A floating rubber cup in a toy air pump works as both seal and valve. This part keeps the cup on its piston, and is the valve's second seat. Datum: the piston face that it is fixed to, rearward positive.

- Piston: a cross of four 1.4 mm bars, 15.5 mm across, with a 5.2 mm boss on the axis, and in it a 2.1 mm pilot hole, 7 mm deep, for a 2.6 × 8 mm tapping screw. At least 5 mm of the screw, with its point, must enter it.
- Cup: silicone web 2 mm thick with a 16.5 mm central hole. Its rear face travels from -2 mm to 0. Ten 3.5 mm holes lie on a 25 mm circle, and the cup's wall begins at 32.2 mm diameter.
- At 0 the central hole must be shut and the ten holes open.
- The web must not fold back over the part; the pull on it is taken as 15 N.
- 200,000 a year.

Two circles set the disc: it must cover the 16.5 mm hole, yet stay inside the ten holes, which begin at 21.5 mm. At 20.6 mm it does both, and laps the web by about 2 mm all round.

A disc alone would leave the outer web free to fold under the pull. Six arms, 3.5 mm wide, reach out to 31 mm diameter and carry it, clear of the cup's wall. They are set back 0.4 mm from the disc's face, so the disc seals first. Under the pull the soft web sags onto the arms, and an arm squarely behind a hole then shuts it. That befalls two holes at most, so the ten are not always all open, but about 70 of their 96 mm² is. At a hand's 0.5 m/s in the pump's 37 mm bore, air runs through that at 8 m/s and loses only about 0.001 bar. The pump still fills, but the brief wants all ten open, and as drawn the part misses that. The arms must be narrowed to 2 mm, with their corners rounded to 0.5 mm instead of 1 mm. However the cup turns, such an arm leaves at least 0.75 mm of a 3.5 mm hole free on one side. Even with the whole 15 N at the six tips, 5.2 mm out from the disc, arms 2 mm wide and 1.6 mm thick bear about 15 MPa, well under the 40 MPa or so at which ABS yields.

The disc is 2 mm thick with a 3 mm hole, which leaves 6 mm of the screw in the piston. The piece is injection moulded in ABS along its axis. It parts at the rear face, away from the sealing side, and is gated on an arm's tip.

The part in FreeCAD (millimetres):

```python
"""Seal retainer. x runs rearward; the brief's datum, the piston face, lies at x = HUB_END = 6.5."""

import FreeCAD as App
import Part
from FreeCAD import Vector

WALL = 2
CLEAR_D = 3
LANDS = 6
PISTON_FLANGE = 2.5
RETAINER_R = 15.5
CUP_FLOAT = 2
VALVE_R = 10.3
HUB_END = PISTON_FLANGE + WALL + CUP_FLOAT

X_AXIS = Vector(1, 0, 0)

# as the pump opens the cup lags onto this disc, which shuts the cup's central hole
face = Vector(HUB_END, 0, 0)
disc = Part.makeCylinder(VALVE_R, WALL, face, X_AXIS)
disc = disc.cut(Part.makeCylinder(CLEAR_D / 2, WALL, face, X_AXIS))

# arms, set back from that face, carry the web; air passes between them
arm = Part.makeBox(1.6, 7, 3.5, Vector(HUB_END + WALL - 1.6, RETAINER_R - 7, -3.5 / 2))
arm = arm.makeFillet(1, [e for e in arm.Edges if abs(e.tangentAt(e.FirstParameter).x) > 0.9])
arms = [arm.rotated(Vector(0, 0, 0), X_AXIS, i * 360 / LANDS) for i in range(LANDS)]

result = disc.multiFuse(arms).removeSplitter()
Part.show(result)
```
